- Job: a cross-beam at the front of a benchtop robot's base. It holds up the front end of the table's bed.
- Datum: middle of its underside, x to the right, in mm.
- Above: the bed lies 60 over the floor plate, held by M5 screws at x −83 and 23 on the centreline. Two panel supports with 12 × 40 feet stand at the same height at x ±160, each with M4 screws 10 before and behind the centreline.
- Below: floor plate with M5 screws at x ±110; rubber feet with M5 screws at x ±184.
- Load: 330 N down, from the loaded table and a leaning hand.
- Room: 393 between the base's side flanges. From each flange an M4 screw in its nut stands 2.5 inward, 11 above the underside and 18 before the centreline, which leaves 388 there. The table's motor begins 22 behind the centreline, from x −28 to 32.
- Indoors, dry. 200 needed a year.

Everything meets this piece on two parallel faces 60 mm apart, so a stock box tube does the job: 6063-T6, 40 × 60 with a 5 mm wall, sawn to 386 mm and tapped in a jig. The 40 mm width matches the panel supports' feet.

The wall is set by the threads. Every screw goes straight into it, and 5 mm gives six turns of M5 and seven of M4. A 2 mm wall would give two and a half turns of M5 and need inserts.

Stiffness then comes free. With I = (40 × 60³ − 30 × 50³)/12 = 407,500 mm⁴ and the feet 368 mm apart, 330 N in the middle bends it by FL³/48EI = 0.012 mm. The length leaves 3.5 mm at each end to the flanges, and 1 mm to the ends of the M4 screws that come through them.

CAD program (FreeCAD, mm):

```python
"""Front tube. The origin is the middle of the tube, 30 above the middle of its underside."""

import FreeCAD as App
import Part
from FreeCAD import Vector


def pm(half, about=0):
    return (about - half, about + half)


def grid(us, vs):
    return [(u, v) for u in us for v in vs]


def around(centres, offsets):
    return [(u + du, v + dv) for u, v in centres for du, dv in offsets]


TABLE_X = -30
TUBE_Y, TUBE_HALF, TUBE_WIDE, TUBE_HIGH, TUBE_WALL, TUBE_EDGE = 98, 193, 40, 60, 5, 0.5
FEET_X, PLATE_SCREWS_X = pm(184), pm(110)
PANEL_STAYS_X = pm(160)
PANEL_STAY_SCREWS = grid([0], pm(10, TUBE_Y))
BED_SCREWS = grid(pm(53), (TUBE_Y, 458, 492))
UP, DOWN = Vector(0, 0, 1), Vector(0, 0, -1)


def tap(points, level, direction, size, deep):
    """A thread at its major diameter."""
    return [Part.makeCylinder(size / 2, deep, Vector(x, y, level), direction) for x, y in points]


tube = Part.makeBox(2 * TUBE_HALF, TUBE_WIDE, TUBE_HIGH, Vector(-TUBE_HALF, -TUBE_WIDE / 2, -TUBE_HIGH / 2))
tube = tube.makeFillet(TUBE_EDGE, [e for e in tube.Edges if abs(e.Length - 2 * TUBE_HALF) < 1e-6])
inside_wide, inside_high = TUBE_WIDE - 2 * TUBE_WALL, TUBE_HIGH - 2 * TUBE_WALL
tube = tube.cut(Part.makeBox(2 * TUBE_HALF, inside_wide, inside_high,
                             Vector(-TUBE_HALF, -inside_wide / 2, -inside_high / 2)))

holes = tap(grid(FEET_X + PLATE_SCREWS_X, [0]), -TUBE_HIGH / 2, UP, 5, TUBE_WALL)
holes += tap([(TABLE_X + x, 0) for x, y in BED_SCREWS if y == TUBE_Y], TUBE_HIGH / 2, DOWN, 5, TUBE_WALL)
holes += tap(around(grid(PANEL_STAYS_X, [-TUBE_Y]), PANEL_STAY_SCREWS), TUBE_HIGH / 2, DOWN, 4, TUBE_WALL)

result = tube.cut(holes)
Part.show(result)
```
